- Joins a drone's landing leg to the underside of its body plate.
- The leg is a 15.875 mm tube. It leans outward by 5.5° from vertical.
- Datum: the point where the leg's axis meets the plate. The plate is 1.9 mm thick and has four 3.4 mm holes on a 25 mm circle there, at 45° to the lean. M3 x 8 screws come from above.
- In a hard landing the foot, 374 mm down the leg, is pushed up with 387 N. With no help from the bracing, that bends the joint with 13.9 N m.
- Rinsed daily; pesticide drift.
- Number needed: 400 a year.

The lean goes into this piece, so that plate and leg can both stay square-cut. It is turned from aluminium 6061-T6 as a 33 mm flange with a 19.5 mm sleeve. Then the flange's face is milled at 5.5° and drilled and tapped square to that face.

The sleeve's bore is 16.075 mm, 0.2 mm over the leg for glue, and 22 mm deep. A floor with a 12 mm hole stops the leg. At 13.9 N m the sleeve sees 13,900 / 392 mm³ = 35 MPa.

The M3 threads lie outside the sleeve and go right through the flange. The two rows of screws are 17.7 mm apart, so the same moment puts about 390 N on each screw. The flange is 6 mm or more thick at the screws, which gives two diameters of thread.

The model, in build123d:

```python
"""Leg socket."""

import math
from functools import cache
from build123d import *

GLUE_PLAY = 0.2  # on the diameter
LEAD_IN = 0.5
LEG_TILT = 5.5
LEG_D = 15.875
SOCKET_FLANGE, SOCKET_D, SOCKET_L, SOCKET_FLOOR, SOCKET_CIRCLE = (33, 7), 19.5, 28, 6, 25
LEG_SEAT = LEG_D + GLUE_PLAY


def sin(degrees):
    return math.sin(math.radians(degrees))


def cos(degrees):
    return math.cos(math.radians(degrees))


def circle_of(diameter, count, start=0):
    return [(diameter / 2 * cos(start + 360 * k / count), diameter / 2 * sin(start + 360 * k / count)) for k in range(count)]


def half_section(points):
    """The (radius, z) outline of a turned piece, ready to revolve about Z."""
    return Plane.XZ * Face(Wire.make_polygon([(r, z, 0) for r, z in points]))


def holes(diameter, spots):
    """Round faces at the spots, to add to a sketch or to extrude."""
    return [Pos(x, y) * Face(Wire.make_circle(diameter / 2)) for x, y in spots]


SOCKET_PROFILE = [(SOCKET_FLANGE[0] / 2, 2), (SOCKET_FLANGE[0] / 2, -SOCKET_FLANGE[1]), (SOCKET_D / 2, -SOCKET_FLANGE[1]), (SOCKET_D / 2, -SOCKET_L)]
SOCKET_BORE_PROFILE = [(LEG_SEAT / 2 + LEAD_IN, -SOCKET_L), (LEG_SEAT / 2, LEAD_IN - SOCKET_L), (LEG_SEAT / 2, -SOCKET_FLOOR), (6, -SOCKET_FLOOR), (6, 2)]


@cache
def make_leg_socket():
    """The leg runs down Z; the face on the plate is slanted, which splays the leg toward +X."""
    face = Plane(Rot(0, LEG_TILT, 0))
    with BuildPart() as part:
        revolve(half_section(SOCKET_PROFILE + SOCKET_BORE_PROFILE), Axis.Z)
        split(bisect_by=face, keep=Keep.BOTTOM)
        with BuildSketch(face):
            add(holes(3, circle_of(SOCKET_CIRCLE, 4, 45)))
        extrude(amount=-SOCKET_FLANGE[1] - 3.5, mode=Mode.SUBTRACT)
    return part.part


result = make_leg_socket()
```
